Give the spray tank an outlet at its lowest point. The tank is polyethylene (HDPE) with a 4 mm wall. Its bottom has a level flat about 40 mm wide, with a 20 mm hole in the middle.

A hose fitting screws in from below. It has a G1/4 stud 12 mm long and a sealing ring of 13.2 × 18 × 1.5 mm, which needs a flat face. The fitting is tightened with a spanner and may be changed in service.

The joint to the tank must stay tight against pesticide and fertiliser for the tank's life, under about 0.7 m of liquid and the shaking of flight. The tank should empty completely, so nothing may stand up above its inner floor. One per machine, 200 a year.

Glue doesn't hold on polyethylene, so the boss is HDPE too and is spin-welded to the tank. That asks for a round part, and at 200 a year turning from bar is enough.

A 30 mm flange, 3 mm thick at its rim, lies against the tank's flat. The ring between it and the 20 mm hole gives 390 mm² of weld. A 19.8 mm spigot centres the boss in the hole while it spins. The weld melts away about 0.5 mm as the boss is pressed home, so a spigot of 4 mm, equal to the wall, would end about 0.5 mm above the inner floor and hold back the last liquid. It is therefore 3 mm high: it ends about 0.5 mm below the floor, and the tank runs empty.

Below the flange a 20 mm neck brings the length under the tank to 18 mm. That takes the 12 mm stud with room to spare and leaves 3.4 mm of wall round the G1/4 thread. The neck's end is flat and 20 mm across, so the 18 mm sealing ring lies on it whole.

The part in build123d (millimetres):

```python
"""Sump boss. Spin-welded under the tank; tapped G1/4."""

from build123d import *

TANK_WALL = 4
SPIGOT_H = TANK_WALL - 1  # the weld melts away 0.5, and the spigot still ends 0.5 below the inner floor
SUMP_D = 20
SUMP_FLANGE = 30
SUMP_L = 18
SUMP_THREAD = 13.16


def figure(points):
    """A polygon; a third number rounds that corner."""
    with BuildSketch() as sketch:
        flat = [p[:2] for p in points]
        turning = sum(a[0] * b[1] - b[0] * a[1] for a, b in zip(flat, flat[1:] + flat[:1]))
        Polygon(*(flat if turning > 0 else flat[::-1]), align=None)
        for p in points:
            if len(p) > 2:
                fillet(sketch.vertices().sort_by_distance((p[0], p[1], 0))[0], p[2])
    return sketch.sketch


def spin(profile, mode=Mode.ADD):
    """A (radius, z) outline turned about z."""
    revolve(Plane.XZ * figure(profile), Axis.Z, mode=mode)


SUMP_PROFILE = [(SUMP_D / 2, -SUMP_L), (SUMP_D / 2, -4), (SUMP_FLANGE / 2, -3), (SUMP_FLANGE / 2, 0)]
SUMP_SPIGOT = [(SUMP_D / 2 - 0.1, SPIGOT_H), (SUMP_D / 2 - 0.1, 0), (SUMP_FLANGE / 2, 0)]

with BuildPart() as boss:
    spin([(SUMP_THREAD / 2, -SUMP_L), *SUMP_PROFILE, *SUMP_SPIGOT[-2::-1], (SUMP_THREAD / 2, SPIGOT_H)])

result = boss.part
```
